- Job: the platform of a cruiser skateboard. The rider stands on it, leans it to steer and presses its tail to lift the front.
- Datum: top face, midway between the trucks. Truck pads, 80 x 56 mm and flat, are centred 207 mm fore and aft.
- Each pad takes four 10-32 screws on 54.0 x 41.3 mm, with 82 degree heads 9.4 mm across. Screws are 25.4 mm long and also pass a 5 mm flange and a 6 mm nut.
- Grip tape 0.8 mm thick is glued to the top, with 9.5 mm holes round the screw heads, which stand 0.4 mm above the wood.
- Wheels: 55 mm across, 70 to 104 mm from the centre line. Axles lie 219 mm fore and aft, 55 mm below the pads. The deck must lean 15 degrees without rubbing.
- Load: 1,500 N at the middle without damage, 1,000 N on the tail, and at most 5 mm of sag under 1,000 N at the middle.
- At least 190 mm wide midway; the whole must fit 800 x 250 mm.
- Damp outdoor use; 10,000 a year.

Sag decides the section. In maple plywood 11 mm thick and 213 mm wide, a flat deck would bend about 7.4 mm over the 438 mm between axles. Raising the rails about 10 mm doubles the second moment and brings the estimate to 3.8 mm.

The middle 56 mm stays flat for the truck pads. The kicks start 248 mm back and 265 mm forward, beyond the pads' ends at 247 mm. They are laminated into the blank on 180 mm bends, 17 degrees at the tail and 13 at the nose. The curve across is routed, which cuts through plies at the rails, so the 1,500 N load and the tail load both need a proof test.

Four wells, cut to a 90 mm radius and sloping 16 degrees, give the wheels room and leave about 7 mm of wood at the rail. With 11 mm of wood the screws stand 3 mm past their nuts. The rim is rounded 6 mm below and 2.5 mm above.

CAD program (FreeCAD, mm):

```python
"""Deck."""

import math
import FreeCAD as App
import Part
from FreeCAD import Vector

DECK_W, DECK_T, TOP_EDGE_R, BOTTOM_EDGE_R = 213, 11, 2.5, 6
TAIL_X, NOSE_X = -367, 344
HALF_OUTLINE = [(-364.5, 20), (-358, 50), (-349, 66), (-332, 75.5), (-290, 82.5), (-200, 93), (-100, 101.5),
                (25, DECK_W / 2), (150, 101.5), (230, 89.5), (275, 74.5), (304, 58), (328, 37), (340, 18)]
TAIL_KICK, NOSE_KICK, KICK_R = (248, 17), (265, 13), 180  # where the bend starts, and its angle
CONCAVE_R, FLAT_W, FADE_FROM, FADE_TO = 290, 56, 185, 270  # the rails rise beside a flat strip and fade toward the kicks
WELL_X, WELL_Y, WELL_R, WELL_SLOPE = 198, 55, 90, 16  # wheel wells
HOLES_L, HOLES_W, HOLE_D = 54, 41.3, 5.1
HEAD_D = 9.4
HEAD_RIM = 0.5
HEAD_ANGLE = 82
HEAD_Z = 0.4  # the heads bear on the wood and lie below the tape's grit
WHEELBASE = 438
AXLE_X = 12


def tan(degrees):
    return math.tan(math.radians(degrees))


TRUCK_X = WHEELBASE / 2 - AXLE_X
PATTERN = [(i * HOLES_L / 2, j * HOLES_W / 2) for i in (-1, 1) for j in (-1, 1)]
DECK_HOLES = [(end * TRUCK_X + x, y) for end in (1, -1) for x, y in PATTERN]


def deck_top(x, y):
    """Height of the deck's top: the kicks and the concave."""
    start, angle = NOSE_KICK if x > 0 else TAIL_KICK
    run, bend = max(abs(x) - start, 0), KICK_R * math.sin(math.radians(angle))
    kick = KICK_R - math.sqrt(KICK_R**2 - min(run, bend) ** 2) + max(run - bend, 0) * tan(angle)
    t = min(max((FADE_TO - abs(x)) / (FADE_TO - FADE_FROM), 0), 1)
    return kick + t * t * (3 - 2 * t) * max(abs(y) - FLAT_W / 2, 0) ** 2 / (2 * CONCAVE_R)


def deck_level(x, y, offset):
    """Height of the face that lies parallel to the deck's top, offset above it."""
    slopes = deck_top(x + 0.5, y) - deck_top(x - 0.5, y), deck_top(x, y + 0.5) - deck_top(x, y - 0.5)
    return deck_top(x, y) + offset * math.hypot(1, *slopes)


def deck_layer(low, high):
    """An untrimmed layer of the deck's shape between two offsets."""
    across, sections = [float(y) for y in range(-126, 127, 14)], []
    for x in range(-390, 361, 10):
        under, over = Part.BSplineCurve(), Part.BSplineCurve()
        for curve, h in ((under, low), (over, high)):
            curve.interpolate(Points=[Vector(x, y, deck_level(x, y, h)) for y in across], Parameters=across)
        sections.append(Part.Wire([
            under.toShape(),
            Part.makeLine(under.EndPoint, over.EndPoint),
            over.toShape(),
            Part.makeLine(over.StartPoint, under.StartPoint),
        ]))
    return Part.makeLoft(sections, True, False, False, 8)


def deck_outline():
    right, seam = [(x, -y) for x, y in HALF_OUTLINE], 6  # the curve closes on the nearly straight side
    return [*right[seam:], (NOSE_X, 0), *HALF_OUTLINE[::-1], (TAIL_X, 0), *right[:seam]]


outline = Part.BSplineCurve()
outline.interpolate(Points=[Vector(x, y, -2 * DECK_T) for x, y in deck_outline()], PeriodicFlag=True)
deck = (
    Part.Face(Part.Wire([outline.toShape()]))
    .extrude(Vector(0, 0, 6 * DECK_T))
    .common(deck_layer(-DECK_T, 0))
)

long_edges = [e for e in deck.Edges if e.Length > DECK_W]
deck = deck.makeFillet(BOTTOM_EDGE_R, [min(long_edges, key=lambda e: e.CenterOfMass.z)])
long_edges = [e for e in deck.Edges if e.Length > DECK_W]
deck = deck.makeFillet(TOP_EDGE_R, [max(long_edges, key=lambda e: e.CenterOfMass.z)])

slope = math.radians(WELL_SLOPE)
wells = [
    Part.makeCylinder(
        WELL_R,
        WELL_R,
        Vector(i * WELL_X, j * (WELL_Y + WELL_R * math.sin(slope)), -DECK_T - WELL_R * math.cos(slope)),
        Vector(0, j * math.cos(slope), math.sin(slope)),
    )
    for i in (-1, 1) for j in (-1, 1)
]
deck = deck.cut(wells)

down = Vector(0, 0, -1)
heads, holes = [], []
for x, y in DECK_HOLES:
    rim = Vector(x, y, HEAD_Z - HEAD_RIM)
    heads.append(Part.makeCylinder(HEAD_D / 2, DECK_T, rim))
    countersink = Part.makeCone(HEAD_D / 2, 0, HEAD_D / 2 / tan(HEAD_ANGLE / 2), rim, down)
    holes.append(Part.makeCylinder(HOLE_D / 2, 2 * DECK_T, rim, down).fuse(countersink))

result = deck.cut(heads).cut(holes)
Part.show(result)
```
